The blower's air filter sits behind the rear panel of a cutting machine, and its cartridge is changed through an opening there. Please design what closes that opening.

The opening is 400 mm wide and 240 mm high with 12 mm corner radii, in flat painted sheet. Measured from its centre, the panel has M4 threads at x = ±210 and y = ±130. The cover sees no load beyond handling, but it should keep workshop fibre out and sit flat on the outside. A fitter takes it off with a hex key. We build 200 machines a year, with one opening each.

A flat plate on the outside is enough, since there is neither pressure nor weight to carry. I make it from 1.5 mm DC01, laser-cut and powder-coated, with no bends.

It measures 440 x 280 mm, so it laps the opening by 20 mm all round. The four screw holes, 4.5 mm for M4, then fall in the middle of that lap: 10 mm from the plate's edge and 10 mm from the opening. The corners are rounded to 10 mm so that they don't catch a hand. At about 1.45 kg it is easily held with one hand while the last screw comes out.

The part in FreeCAD (millimetres):

```python
"""Filter hatch."""

import FreeCAD as App
import Part
from FreeCAD import Vector

SIDES = (1, -1)
SHEET = 1.5
HATCH = (400, 240)
HATCH_LAP = 20

# M4 x 6 button head screws, ISO7380
SCREW_LENGTH = 6
CLEARANCE = 4.5


def span(size, middle=0):
    return middle - size / 2, middle + size / 2


def corners(x, y, z=0, at=(0, 0)):
    return [Vector(at[0] + i * x / 2, at[1] + j * y / 2, z) for i in SIDES for j in SIDES]


HATCH_SCREWS = corners(HATCH[0] + HATCH_LAP, HATCH[1] + HATCH_LAP, SHEET)


def slab(x, y, z, radius):
    """A block whose corners are rounded as seen along z."""
    block = Part.makeBox(x[1] - x[0], y[1] - y[0], z[1] - z[0], Vector(x[0], y[0], z[0]))
    upright = [e for e in block.Edges if e.BoundBox.ZLength > (z[1] - z[0]) / 2]
    return block.makeFillet(radius, upright)


def boss(d, z, places):
    """A cylinder between two heights at each place."""
    return [Part.makeCylinder(d / 2, z[1] - z[0], place + Vector(0, 0, z[0])) for place in places]


hatch = slab(*(span(size + 2 * HATCH_LAP) for size in HATCH), (0, SHEET), 10)
hatch = hatch.cut(boss(CLEARANCE, (-SCREW_LENGTH, 0), HATCH_SCREWS))

result = hatch
Part.show(result)
```
